- Props a jaw's stop plate from behind when the jaw is held fully open.
- Four per grapple, 500 grapples a year: 2,000.
- Datum: jaw hinge axis; y to the rear, z up.
- Stop plate: 15 mm thick, rear face at y 55, from z 49 to z 112. The claw that strikes it is 15 mm thick and centred on this part.
- Below is a square tube, 100 mm with 12 mm corners, centre y 93, z -60, its top leaning 18° forward.
- Lugs stand on both sides, 80 mm apart.
- The claw's eye turns within 40 mm of the hinge axis.
- Load: 19 kN to the rear at z 80, whenever the driver holds the jaw open at full pressure.
- Outdoors; welded in, then painted.

The stop plate would bend backwards between its lugs, so the rib stands exactly behind the claw and has the claw's thickness, 15 mm. The push then runs straight from plate to plate.

Its shape follows the bending moment. It is 10 mm wide at the top, 10 mm below the stop's upper edge, and widens to a 64 mm foot on the flat top of the tube, between the corner radii. If the rib carried all 19 kN alone, the stress would be highest near the stop's lower edge: 19 kN × 31 mm / 3,240 mm³, about 182 MPa. It stays close to that value for some way down.

The front edge runs 53 to 55 mm behind the hinge axis, so the claw's eye clears it by 13 mm. The part is laser-cut from S355 plate and tumbled to take the sharpness off its edges before welding and painting.

CAD program (FreeCAD, mm):

```python
"""Stop rib."""

import math

import FreeCAD as App
import Part
from FreeCAD import Vector


def turned(x, y, angle):
    """A side-view vector, turned counterclockwise by an angle in degrees."""
    a = math.radians(angle)
    return Vector(0, x * math.cos(a) - y * math.sin(a), x * math.sin(a) + y * math.cos(a))


def back(behind, up):
    """A side-view point, measured from the foot of the leaning mounting face."""
    return Vector(0, 0, BACK_Z) + turned(behind, up, LEAN)


def on_stop(behind, up):
    """A side-view point, measured from the foot of the face that stops the open jaw."""
    return HINGE + turned(EYE_R + behind, STOP_UP + up, 90 - OPEN - CLAW_RISE)


LEAN, BACK_Z = 18, 74
TUBE = 100
TUBE_R = 12
UPRIGHT_L = 300
BACK_H = 2 * TUBE + UPRIGHT_L
LAND = 10
HINGE = Vector(0, -280, 547)
TOE = 12
CLAW_T = 15
EYE_R = 40
CLAW_RISE = 10
STOP_H = 63
STOP_UP = 49
OPEN = 80

head = [on_stop(CLAW_T + LAND, STOP_H - LAND), on_stop(CLAW_T, STOP_H - LAND), on_stop(CLAW_T, 0)]
foot = [back(2 * TUBE_R - TUBE, BACK_H), back(-TUBE_R, BACK_H), back(-TUBE_R, BACK_H + TOE)]

# props the stop from behind against the cylinder's pull
outline = [corner - HINGE - Vector(CLAW_T / 2, 0, 0) for corner in head + foot]
rib = Part.Face(Part.makePolygon(outline + outline[:1])).extrude(Vector(CLAW_T, 0, 0))

result = rib
Part.show(result)
```
